The two rear arms of a quadcopter meet on its centre line, and this piece holds their roots down from above. All positions are in mm from the centre of the board stack, with y toward the tail.

- Arms: upper faces flush, leaving at 50.5° behind the cross axis and butting at x = 0 from y = 31.3 to 40.5.
- M3 screws come up through the arms at (±10, 35.5). They end 3 above the arms and must find their thread here.
- M3 screws at (±18.5, 27) pass through into posts 5.5 in diameter with end faces of 4.9, which stand on this piece.
- At full thrust each arm pushes up with about 130 N at the piece's outer edge, about 7 outside the line of its screws.
- Boards reach to y = 18.8. A video unit lies 4.6 above the arms.
- Outdoor use; 300 a year; low weight.

One plate across both arms lets the left and right loads meet in it. I rout it from 7075-T6 sheet, 2 mm thick, and anodise it. Bending is worst on the line through an arm's two screws: 130 N × 7 mm = 910 N·mm on about 13 mm of metal between and beside the holes. That gives some 105 MPa, about a fifth of yield.

A thread cut in 2 mm of aluminium would be short and would wear with repairs. Steel press nuts go into 4.1 mm holes at (±10, 35.5) and use all 3 mm of the screws' reach. Their heads stand 2 mm above the plate, which leaves 0.6 mm under the video unit. The post holes are plain, 3.2 mm, with a lead-in below.

The outline follows the two roots and narrows to a bridge about 6 mm deep on the centre line. Its front edge stays behind y = 21, clear of the boards.

CAD program (build123d, mm):

```python
"""Rear clamp plate."""

from build123d import *

SMALL_T = 2  # sheet thickness
ROOT_INNER = (10, 35.5)  # this and the next are the two screws of a rear arm, y toward the tail
ROOT_OUTER = (18.5, 27)
M3_HOLE = 3.2
NUT_HOLE = 4.1  # 0.1 under the serrated shank of an M3 press nut
LEAD_IN = 0.3  # chamfer where a screw enters
CLAMP_EDGE = [(0, 37.5), (6, 37.5, 2), (10, 40.2, 3), (15.5, 37.3, 2), (18.3, 38, 1), (24.8, 30.5, 1), (22.3, 24, 4), (17.7, 21.8, 3),
              (6, 31.3, 2), (0, 31.3)]


def pair(point):
    """A point of the right side and its twin on the left."""
    return [point, (-point[0], point[1])]


def both_sides(half):
    """The whole outline from its right half, which starts and ends on the centre line."""
    whole = half + [(-x, *rest) for x, *rest in half[-2:0:-1]]
    return [c for i, c in enumerate(whole) if c[0] or c[1] != whole[i - 1][1]]


def from_below(points, z):
    return [Location((x, y, z), (180, 0, 0)) for x, y in points]


def outline(corners, radius=0):
    """A face through corners (x, y) or (x, y, radius); radius rounds those that name none."""
    with BuildSketch() as face:
        with BuildLine():
            Polyline(*[c[:2] for c in corners], close=True)
        make_face()
        for x, y, *own in corners:
            if r := own[0] if own else radius:
                fillet(face.vertices().sort_by_distance((x, y, 0))[0], r)
    return face.sketch


SCREW_HOLE = {"radius": M3_HOLE / 2, "counter_sink_radius": M3_HOLE / 2 + LEAD_IN, "counter_sink_angle": 90}
nut = ROOT_INNER
post = ROOT_OUTER

with BuildPart() as plate:
    extrude(outline(both_sides(CLAMP_EDGE)), SMALL_T, dir=(0, 0, 1))
    with Locations(*pair(nut)):
        Hole(NUT_HOLE / 2)
    with Locations(*from_below(pair(post), 0)):
        CounterSinkHole(**SCREW_HOLE)

result = plate.part
```
